A vertical mower engine, governed at 2,300 rpm, drives a generator through one section A belt, and this part is the driving pulley, needed 600 times a year. It slides up a 25.4 mm crankshaft with a 6.35 mm key against a shoulder; measured down from that shoulder, the belt's centre runs at 15 mm and the hub of a clutch bears against the pulley at 28 mm, one end bolt clamping the whole stack. The generator has a 72 mm pulley and should turn at about 3,600 rpm, taking some 2 kW, in dust and damp under an engine plate.

A section A belt runs about 2.75 mm inside a pulley's rim, so the generator's effective diameter is 66.5 mm. An outside diameter of 110 mm gives 104.5 mm here, and 2,300 × 104.5 / 66.5 = 3,610 rpm.

The groove is 13 mm wide at the rim and 12 mm deep, with a 34 degree angle. The belt is 8 mm deep, so it grips on its flanks and can't bottom. The total length is 28 mm, to fill the space between shoulder and clutch. The top 5 mm is only a boss 47 mm across, which keeps the rim away from the engine plate.

I turn it from S235 bar, with groove and bore in one chucking so that the belt runs true, and then broach the keyway. The torque is 2,000 / 241 = 8.3 N m, or 650 N at the key, so plain steel is ample. Zinc plating protects it.

The model, in FreeCAD:

```python
"""Engine pulley."""

from math import radians, tan

import FreeCAD as App
import Part
from FreeCAD import Vector

PEDESTAL_TOP = 281
CRANK_D = 25.4
CRANK_KEY = (6.35, 6.35, 62)
CRANK_SHOULDER = 7
BELT_Z = 259
BELT_TOP = 13
GROOVE_DEPTH = 12
GROOVE_ANGLE = 34
ENGINE_PULLEY_D = 110
ENGINE_PULLEY_WIDTH = 28
PULLEY_TOP = PEDESTAL_TOP - CRANK_SHOULDER


def turned(profile):
    """A solid of revolution about z through corners (radius, z)."""
    points = [Vector(x, 0, z) for x, z in profile]
    face = Part.Face(Part.makePolygon(points + points[:1]))
    return face.revolve(Vector(0, 0, 0), Vector(0, 0, 1), 360)


def keyway_top(bore, key):
    """From the axis to the floor of a hub's keyway, as DIN 6885 has it."""
    return round(bore / 2 + 0.43 * key[1] + 0.3, 1)


def keyed(body, bore, key):
    """The body with a keyway toward +x through its bore."""
    keyway = Part.makeBox(keyway_top(bore, key), key[0], 400, Vector(0, -key[0] / 2, -200))
    return body.cut(keyway)


def flank(depth):
    """Half the groove's width at that depth."""
    return BELT_TOP / 2 - depth * tan(radians(GROOVE_ANGLE / 2))


d = ENGINE_PULLEY_D
width = ENGINE_PULLEY_WIDTH
bore = CRANK_D
key = CRANK_KEY

r, a, z = d / 2, bore / 2, BELT_Z - PULLEY_TOP
groove = [(r, z + flank(0)), (r - GROOVE_DEPTH, z + flank(GROOVE_DEPTH)), (r - GROOVE_DEPTH, z - flank(GROOVE_DEPTH)), (r, z - flank(0))]

result = keyed(turned([(a + 0.5, 0), (a + 10.5, 0), (a + 11, -0.5), (a + 11, z + 10), (r, z + 10), *groove, (r, 0.5 - width), (r - 0.5, -width), (a + 0.5, -width), (a, 0.5 - width), (a, -0.5)]), bore, key)
Part.show(result)
```
